When a tester opens the return pole of a current transformer, its 20 A must go on flowing through a pair of spring contacts under the knife, until a two-faced probe 2.4 mm thick parts them and puts an ammeter in between. Design one contact of the pair, to be used on both sides; from the plane where the two meet, an M3 screw stands 17 mm out and clamps a metal foot onto it from 12 mm outward, an M5 stud passes 40 mm out and, on one side only, another M3 screw 29 mm out. The closed knife's underside is 21.8 mm above the seat, the channel is 11 mm wide, current density may reach 4 A/mm², and 24,000 are needed a year.

The contact has to press hard enough for 20 A, yet give way to a probe without bending for good. It is an L of 0.8 mm phosphor bronze, 10 mm wide, blanked and formed on a multi-slide. Its plain section is 8 mm², or 2.5 A/mm².

The upright leans 10 degrees toward its partner and meets it 17 mm up. The tool bends it about 1 mm further, so the closed pair is preloaded. A probe then moves each leaf 1 + 1.2 = 2.2 mm. The foot between bend and clamp flexes too, which keeps the force down to an estimated 26 N. The stress is 26 x 16.6/(10 x 0.8²/6) = 405 MPa, under the 550 MPa yield.

The tips flare by 25 degrees to a 3.3 mm mouth for the probe and end 20.8 mm up, 1 mm under the knife.

All three holes are in every leaf, so one part serves both sides.

The part in CadQuery (millimetres):

```python
"""Jack leaf. The metal foot that is screwed down on it clamps it near the root."""

from math import cos, radians, sin, tan
import cadquery as cq

CLEAR_M3 = 3.4
CLEAR_M5 = 5.5
STUD_V = 40
POST_V = 17
POLE_W = 10
WIPE_R = 12
JACK = (0.8, 0, 17, 10, 25, 4)  # t, gap, throat, lean, flare, tip


def toward(point, length, angle):
    return point[0] + length * cos(radians(angle)), point[1] + length * sin(radians(angle))


def leaf_line(leaf):
    """Root, throat and tip of a leaf's centre line; its bends have a radius of two thicknesses."""
    t, gap, throat, lean, flare, tip = leaf
    a, b = radians(lean), radians(flare)
    x = (gap + t) / 2 - 2.5 * t * (tan((a + b) / 2) * sin(a) + cos(a) - 1)
    end = toward((x, throat), tip, 90 - flare)
    return [(x + (throat - t / 2) * tan(a), t / 2), (x, throat), end]


def leaf_side(leaf, offset):
    """Sharp-cornered line of one sheet face, from the foot's end to the tip; positive is inside the bends."""
    t, _, _, lean, flare, _ = leaf
    root, throat, end = leaf_line(leaf)
    return [
        (STUD_V + POLE_W / 2, t / 2 + offset),
        toward(root, offset / cos(radians((90 - lean) / 2)), (90 + lean) / 2),
        toward(throat, offset / cos(radians((lean + flare) / 2)), (lean - flare) / 2),
        toward(end, offset, -flare),
    ]


t = JACK[0]
inside = leaf_side(JACK, t / 2)
outside = leaf_side(JACK, -t / 2)

leaf = (
    cq.Workplane("XZ")
    .polyline(inside + outside[::-1])
    .close()
    .extrude(POLE_W / 2, both=True)
)

# bends
for side, radius in ((inside, 2 * t), (outside, 3 * t)):
    for x, z in side[1:3]:
        leaf = leaf.edges("|Y").edges(cq.selectors.NearestToPointSelector((x, 0, z))).fillet(radius)

# screw holes in the foot
leaf = leaf.cut(cq.Workplane("XY").center(STUD_V, 0).circle(CLEAR_M5 / 2).extrude(t))
leaf = leaf.cut(
    cq.Workplane("XY")
    .pushPoints([(POST_V, 0), (POST_V + WIPE_R, 0)])
    .circle(CLEAR_M3 / 2)
    .extrude(t)
)

result = leaf
```
